This contact takes the current from the plus end of an AAA cell in a toy controller to a soldered lead. Datum: the cell's axis, y toward the circuit board; mm.

It goes into a slot in the plastic bay, pushed in along y. The slot is 9.5 wide at its mouth, y = -5.5, and 9.2 at its end, y = 5.3, where it is about 0.54 thick. From there a passage 3.5 x 1 leads through a roof 1.5 thick; the board is 4 above the roof. Lands in front of the slot, 7.4 apart, stop the cell's body about 1.25 short of the contact's plane. The cell's nub may be only 0.8 high.

A spring at the far end pushes the cell over with about 5 N. The contact must stay put without glue while cells are changed for years, and the lead is a thin covered wire, 1.1 over its cover. Yearly need: 200,000.

A strip of 0.38 mm steel, stamped in a progressive die and nickel plated, is cheap at this number and solders well. The plate is 9 x 10.6 mm and fills the slot.

A flat plate would miss a short nub by about 0.45 mm, so a pip 0.8 mm high is pressed out of the middle. Its top is 2.5 mm across.

Two things hold the piece. A saw-tooth barb on each side, 0.3 mm high, slopes toward the board, so it slides in and then bites about 0.1 mm into the plastic. A tab 3 mm wide goes through the roof and is folded over it after fitting, away from the cell. It lies flat there, well below the board. Near its end is a 1.5 mm eye for the lead's bare end, which serves as the pilot hole in the die as well.

The model, in CadQuery:

```python
"""Plus contact."""

from math import pi
import cadquery as cq

BACK = 22
BAY_DEPTH = 10.8
BAY_WALL = 1.5
DOOR_T = 1.6
PLATE_T = 0.38
PLATE_W = 9
PLATE_H = 10.6
BARB = 0.3
BARB_L = 1.5
TAB_W, TAB_L, TAB_HOLE, FOLD_R = 3, 7, 1.5, 0.4  # the tab is folded over the bay's roof, which locks the contact in
PIP_D, PIP_H, PLATE_R = 2.5, 0.8, 0.3
LEDGE_Z = DOOR_T - BACK
CEILING_Z = LEDGE_Z + BAY_DEPTH
CELL_Z = CEILING_Z - PLATE_H / 2
TAB_EYE = PLATE_H / 2 + TAB_L - TAB_W / 2
ROOF_Z = CEILING_Z + BAY_WALL
FOLD_Y, FOLD_L = ROOF_Z - CELL_Z, pi / 2 * (FOLD_R + PLATE_T / 2)
TIP_L = PLATE_H / 2 + TAB_L - FOLD_Y - FOLD_L  # the straight end of the tab, past the fold


def both(points):
    """The right-hand points and their mirror images, in one run."""
    return [*points, *((-x, y) for x, y in reversed(points))]


# the plate up to the fold, y toward the board, with a saw-tooth barb on each side
x, y = PLATE_W / 2, PLATE_H / 2
barb = [(x, 0), (x + BARB, 0), (x, BARB_L)]
outline = both([(x, -y), *barb, (x, y), (TAB_W / 2, y), (TAB_W / 2, FOLD_Y)])
plate = (
    cq.Workplane("XY")
    .polyline(outline)
    .close()
    .extrude(PLATE_T)
    .edges("|Z")
    .filter(lambda e: abs(abs(e.Center().y) - PLATE_H / 2) < 0.01)
    .fillet(PLATE_R)
)

# the pip, pressed out of the plate
pip = cq.Solid.makeCone(PIP_D / 2 + PIP_H, PIP_D / 2, PIP_H)
plate = plate.union(cq.Workplane(obj=pip.translate(cq.Vector(0, 0, PLATE_T)))).cut(cq.Workplane(obj=pip))

fold = (
    cq.Workplane("XZ", origin=(0, FOLD_Y, 0))
    .center(0, PLATE_T / 2)
    .rect(TAB_W, PLATE_T)
    .revolve(90, (0, -FOLD_R - PLATE_T / 2), (-1, -FOLD_R - PLATE_T / 2))
)

tip = (
    cq.Workplane("XZ", origin=(0, FOLD_Y + FOLD_R, -FOLD_R - TIP_L / 2))
    .rect(TAB_W, TIP_L)
    .extrude(-PLATE_T)
    .edges("|Y and <Z")
    .fillet(PLATE_R)
    .faces(">Y")
    .workplane(origin=(0, 0, FOLD_Y + FOLD_L - FOLD_R - TAB_EYE))
    .hole(TAB_HOLE)  # pilot hole, and the eye for a lead
)

result = plate.union(fold).union(tip)
```
